We need the lever that draws a battery module into its bay and pushes it out again. Datum: its vertical pivot axis; x right, y back, z from the module's underside, in mm.

It swings 80 degrees in a housing bore 7.4 wide, z 22 to 26. Below, it turns a cam with a hexagonal socket 6.1 across flats, open at z 21.7 and 7.4 deep. A 2 mm pin runs down the axis; its head, 2.8 x 0.8, ends at z 30 and must leave 0.3 end play.

The housing's top is at z 26.7 or lower; a brow rises behind y 2.5, cut out 5.9 round the axis and also out through the housing's right side at x 5.5, back to a wall that slants from y 5.5 at the axis to y 8.6 at that side. A shoulder at y 3.5, left of x -72, stops the shut handle. The bay wall is at x -75. On the right, just beyond the housing's side, a straight bay edge fills y -5 to -2.7 when the module is home: the cam pulls on its back, and the lever must push on its front. A sprung catch hooks in front of y -3, from x -71.5 to -69.5. Up to 15 may stand in front of the axis.

The hand gives 40 N, 72 from the axis; a knock on the open handle gives 30 N up or down. Yearly need: 20,000.

The knock decides the bar. At 3 mm thick and about 11 deep it sees 30 x 68 / 16.5 = 124 MPa, against roughly 220 MPa yield for cast zinc. The hand's 40 N acts across the deep side and gives only about 45 MPa. Die casting forms the bar, leg, tooth and hexagon in one piece, with 0.6 to 2 degrees of draft.

The leg hangs at the far left, where the hand has its full 72 mm. A tooth on its inner side reaches 2 mm towards the catch, flat in front to hold and ramped behind to push the hook aside on shutting.

Under the pivot a 7.2 mm journal runs in the housing, followed by a hexagon 6 across flats with rounded corners. The pin's hole is drilled 2.1, with a counterbore 1.1 deep: 0.8 for the head and 0.3 for play.

The part in CadQuery (millimetres):

```python
"""Handle. Here x starts at the module's middle and y 13.5 behind the pivot axis, which stands at PIVOT; z is the brief's."""

import math

import cadquery as cq

WIDTH = 80
HEIGHT = 30
HALF = WIDTH / 2
DRAFT, LEAST_DRAFT = 1, 0.6
BROW_Y = -11
NOSE_Y = -23
HANDLE_Z = 27
BLOCK_NOSE = [(38.8, NOSE_Y, 0.8), (41.8, -21, 0.8), (41.4, -19.4, 0.5), (40.1, -18.6, 0.5)]
PIVOT = (34.5, -13.5)
PIN_HEAD_H = 0.8
END_PLAY = 0.3
PIN_DRILLED = 2.1
PIN_SEAT = 3
JOURNAL_D, DRIVE_AF, DRIVE_R, DRIVE_Z = 7.2, 6, 0.6, 14.5  # the handle turns the cam by a hexagon
CAM_Z = (12.3, 21.7)
LEG_FRONT_Y, LEG_REAR_Y, LEG_Z, HOOK_Y = -22.3, -10, 0.3, -16.5
TOOTH_X, TOOTH_Y = -35.5, HOOK_Y + 0.3


def outline(corners):
    """A face from corners (x, y) or (x, y, radius)."""
    points = [cq.Vector(c[0], c[1], 0) for c in corners]
    face = cq.Face.makeFromWires(cq.Wire.makePolygon(points, close=True))
    for x, y, radius in (c for c in corners if len(c) == 3):
        corner = cq.selectors.NearestToPointSelector((x, y, 0)).filter(face.Vertices())
        face = face.fillet2D(radius, corner)
    return face


def drafted(plan, parting, end, angle=DRAFT):
    """A plan drawn from its parting plane to the end's z, with draft."""
    body = cq.Solid.extrudeLinear(plan, cq.Vector(0, 0, end - parting), angle)
    return cq.Workplane(obj=body).translate((0, 0, parting))


def hexagon(across):
    radius = across / 2 / math.cos(math.pi / 6)
    angles = [i * math.pi / 3 for i in range(6)]
    return outline([(radius * math.cos(a), radius * math.sin(a), DRIVE_R) for a in angles])


leg_outside = [(-37.5, LEG_REAR_Y), (-HALF, LEG_REAR_Y, 0.6), (-HALF, LEG_FRONT_Y, 3)]
handle = drafted(
    outline([*leg_outside, (-35, LEG_FRONT_Y, 50), (0, NOSE_Y, 1000), *BLOCK_NOSE,
             (HALF, -17, 0.5), (39.4, -15.3, 0.5), (HALF, -12.7, 0.8), (37.4, -9.8, 3),
             (33, -9.6, 3), (30.6, BROW_Y - 0.7, 1), (-36.8, BROW_Y - 0.7, 0.5)]),
    HANDLE_Z, HEIGHT, angle=2 * DRAFT,
)
handle = handle.faces(">Z").edges().fillet(0.3)
handle = handle.union(drafted(
    outline([*leg_outside, (-35.8, LEG_FRONT_Y, 0.6), (-35.8, -20.8, 0.5), (-37.5, -19.7, 0.5)]),
    HANDLE_Z, LEG_Z, angle=LEAST_DRAFT,
))

# Tooth for the catch, ramped at its back
handle = handle.union(drafted(
    outline([(-38.5, TOOTH_Y), (TOOTH_X, TOOTH_Y), (TOOTH_X, TOOTH_Y + 1), (-38.5, -11)]),
    HANDLE_Z, CAM_Z[0], angle=LEAST_DRAFT,
))

# Journal and hexagon
journal = (
    cq.Workplane(cq.Plane((*PIVOT, HANDLE_Z), (1, 0, 0), (0, 0, -1)))
    .circle(JOURNAL_D / 2)
    .extrude(HANDLE_Z - CAM_Z[1], taper=LEAST_DRAFT)
)
drive = drafted(hexagon(DRIVE_AF), CAM_Z[1], DRIVE_Z).translate((*PIVOT, 0))
handle = handle.union(journal).union(drive)
handle = (
    handle.copyWorkplane(cq.Workplane("XY", origin=(*PIVOT, HEIGHT)))
    .pushPoints([(0, 0)])
    .cboreHole(PIN_DRILLED, PIN_SEAT, PIN_HEAD_H + END_PLAY)
)

result = handle
```
